Design the housing for the 50 mm frameless motor that drives six joints of a survey robot arm; we need 12 a year. Measure everything back from the face of the joint's plate.

The stator is 50 mm across. Its laminations run from 9 to 23 mm, and its end windings, 47 mm across, stand out 4 mm at each end. The rotor leaves an air gap of 0.5 mm. The front bearing is 10 × 19 × 5 mm, its rear face at 4.5 mm. An encoder board 38 mm across sits at 35 mm, and a rear cap with the second bearing closes the housing at 37 mm. One lead, up to 4 mm thick, leaves beside the board.

In three joints the plate's bore is 24 mm and must centre the motor. In the other three it is 26 mm, so that the motor can slide to tension a belt. Peak torque is 1.2 N m. The tightest joint gives an opening of 63 mm. The windings' heat must get out.

The 0.5 mm air gap decides the shape: stator and front bearing must share one axis. Both seats therefore open to the rear and are bored in one clamping, 50.04 mm for the stator and 19.02 mm for the bearing. I turn the housing from 6061 bar, which carries heat well and cuts easily.

A ledge 1.2 mm high stops the laminations at 9 mm, and the windings end 0.5 mm short of the front wall. The stator is glued: 1.2 N m at 25 mm radius is 48 N over 2,200 mm², or 0.02 MPa.

In front, a boss of 23.97 mm, 2 mm high, centres in the 24 mm bores. The bearing reaches 0.5 mm into it, against a lip 1.5 mm thick.

The outside is 62 mm. Three 3.4 mm holes run the full length through the 6 mm wall, leaving about 1.3 mm on either side, so long screws clamp plate, housing and cap together. The 5.5 mm lead hole lies midway between two of them and takes a rubber bush.

CAD program (CadQuery, mm):

```python
"""Motor housing 50."""

import math
import cadquery as cq

CLEARANCE = {2: 2.4, 3: 3.4, 4: 4.5, 5: 5.5, 6: 6.6}  # ISO 273 medium
EDGE = 0.3
PLAY = 0.03
GLUE_GAP = 0.04
SEAT = 0.02  # ball bearings: bonded or sliding in an H7 seat
BALL_BEARINGS = {"6800": (10, 19, 5)}

MOTOR_WALL, FRONT_WALL, MOTOR_BOSS, CAP_SPIGOT = 6, 4.5, 2, 2
LEAD_HOLE, LEAD_ANGLE = 5.5, 60

# z = 0 is the front face; the shaft points to +z.
od = 50  # stator
stack = 14
winding = 22  # length over the end windings
length = 37  # housing

_, bearing_od, width = BALL_BEARINGS["6800"]
shell = od + 2 * MOTOR_WALL
pilot = bearing_od + 5
lip = bearing_od - 3  # behind the outer rings
front = -FRONT_WALL - 0.5 - (winding - stack) / 2  # of the laminations
board = CAP_SPIGOT - length

# radii of the half section
r_lip = lip / 2
r_pilot = (pilot - PLAY) / 2
r_shell = shell / 2
r_stator = (od + GLUE_GAP) / 2
r_winding = (od - 2.4) / 2
r_seat = (bearing_od + SEAT) / 2
seat_end = width - FRONT_WALL

# outer corners are chamfered by EDGE
housing = (
    cq.Workplane("XZ")
    .polyline([
        (r_lip, MOTOR_BOSS - EDGE), (r_lip + EDGE, MOTOR_BOSS),
        (r_pilot - EDGE, MOTOR_BOSS), (r_pilot, MOTOR_BOSS - EDGE),
        (r_pilot, 0),
        (r_shell - EDGE, 0), (r_shell, -EDGE),
        (r_shell, -length + EDGE), (r_shell - EDGE, -length),
        (r_stator + EDGE, -length), (r_stator, -length + EDGE),
        (r_stator, front),
        (r_winding + EDGE, front), (r_winding, front + EDGE),
        (r_winding, -FRONT_WALL),
        (r_seat + EDGE, -FRONT_WALL), (r_seat, -FRONT_WALL + EDGE),
        (r_seat, seat_end),
        (r_lip + EDGE, seat_end), (r_lip, seat_end + EDGE),
    ])
    .close()
    .revolve(360, (0, 0, 0), (0, 1, 0))
)

bolt_holes = (
    cq.Workplane("XY")
    .polarArray((od + 6) / 2, 0, 360, 3)
    .circle(CLEARANCE[3] / 2)
    .extrude(-length)
)

# Where the lead leaves the motor housing.
c, s = math.cos(math.radians(LEAD_ANGLE)), math.sin(math.radians(LEAD_ANGLE))
lead_place = cq.Plane(
    origin=(shell / 2 * c, shell / 2 * s, board + LEAD_HOLE / 2 + 0.5),
    xDir=(0, 0, 1),
    normal=(c, s, 0),
)
lead_hole = cq.Workplane(lead_place).circle(LEAD_HOLE / 2).extrude(-8)

result = housing.cut(bolt_holes).cut(lead_hole)
```
